This pawl holds a toy crossbow's slider cocked until a servo frees it. Datum: its pivot, a fixed 2 mm steel pin; x forward, z up. It lives in a slot 4.2 mm wide from x −11.5 to 20. A roof at z 0, from x −16 to −11.5, can stop it. Below z −6, it has room to z −10 behind x 2.5, and to −29.5 from there to x 26.

The slider pulls forward with 20 N on a rounded lip at x −9.3, z 4. Behind the lip its keel runs at z 3.3; ahead is a notch up to z 6.3. A 3.5 mm coil spring pushes up at (−9, −2), 0.9 N latched and 1.6 N open.

The servo's shaft is at (9, −12.2), with a 7 mm hub. Its 16 mm arm hangs down and swings 80° forward, with 90 N mm rated. The pawl may turn 22°. Indoors, 150 a year.

The tooth slides under load, so it is solid acetal, milled from sheet to 3 mm, which leaves 0.6 mm each side in the slot. The pin bears on 2 × 3 mm, only 3.3 MPa.

The holding face is a 10 mm arc whose centre lies 0.4 mm above the pin. The 20 N draw therefore closes the pawl with 8 N mm, and the spring adds 0.9 × 9 = 8 more. Both press the heel, at x −15, against the roof. With its tip rounded, the tooth reaches z 5.7: about 2.4 mm of hold above the keel, 0.6 below the notch's top.

Opening takes up to 110 N mm at a friction of 0.4, more than the servo's rating. So a tail passes round the servo's hub, 0.5 mm clear, to a round toe 22 mm from the pin. That leverage should bring the servo's share to about 48 N mm, to be tested.

CAD program (CadQuery, mm):

```python
"""Catch. The pawl about its pin, as it stands latched and seen from the right: tooth and heel behind, and in front a tail that passes round the horn's hub."""

from math import cos, radians, sin, sqrt
import cadquery as cq

CATCH_THICK = 3
CATCH_HUB = 5
CATCH_PLAY = 0.1
PIVOT_D = 2
CATCH_RADIUS, CLOSING, CATCH_LEAN, CATCH_TIP, CATCH_HEEL, CATCH_BELLY = 10, 0.4, 16, 5.8, -15, -3.3
CATCH_TAIL_IN, CATCH_TAIL_OUT = [(0, CATCH_BELLY), (9.5, -7.2), (13, -10)], [(16, -8), (12, -4.3)]
TOE, TOE_RADIUS, CATCH_FILLET, CATCH_EDGE = (14.5, -17), 1.5, 1.3, 0.4
PIVOT_HOLE = PIVOT_D + CATCH_PLAY
SPRING_X, SPRING_SEAT, SPRING_SEAT_LONG = -9, -2, 6.4  # from the catch's pin


def polar(radius, angle):
    return radius * cos(radians(angle)), radius * sin(radians(angle))


def on_catch(high, off=0):
    """The point at a height above the catch's pin that lies on its face, or so far off it."""
    x, z = polar(CLOSING, 90 - CATCH_LEAN)
    return x - sqrt((CATCH_RADIUS + off) ** 2 - (high - z) ** 2), high


def corners(body, *points):
    """The upright edges that stand on the given points of the outline."""
    middles = [cq.Vector(x, y, CATCH_THICK / 2) for x, y in points]
    return body.edges("|Z").filter(lambda e: any((e.Center() - m).Length < 0.01 for m in middles))


tip, root = on_catch(CATCH_TIP), on_catch(0)
heel = [(CATCH_HEEL, 0), (CATCH_HEEL, CATCH_BELLY)]
toe = [(TOE[0] + way * TOE_RADIUS, TOE[1]) for way in (-1, 1)]
back = polar(CATCH_HUB / 2, 60)

outline = cq.Workplane("XY").moveTo(*tip).threePointArc(on_catch(CATCH_TIP / 2), root)
for point in [*heel, *CATCH_TAIL_IN, toe[0]]:
    outline = outline.lineTo(*point)
outline = outline.threePointArc((TOE[0], TOE[1] - TOE_RADIUS), toe[1])
for point in [*CATCH_TAIL_OUT, back]:
    outline = outline.lineTo(*point)

catch = outline.close().extrude(CATCH_THICK)
catch = corners(catch, root, *CATCH_TAIL_IN, *CATCH_TAIL_OUT, back).fillet(CATCH_FILLET)

spring_seat = (
    cq.Workplane("XY")
    .center(SPRING_X, SPRING_SEAT - CATCH_HUB / 2)
    .rect(SPRING_SEAT_LONG, CATCH_HUB)
    .extrude(CATCH_THICK)
    .edges("|Z")
    .fillet(CATCH_FILLET)
)
catch = catch.cut(spring_seat)
catch = corners(catch, tip, *heel).fillet(CATCH_EDGE)

result = catch.cut(cq.Workplane("XY").circle(PIVOT_HOLE / 2).extrude(CATCH_THICK))
```
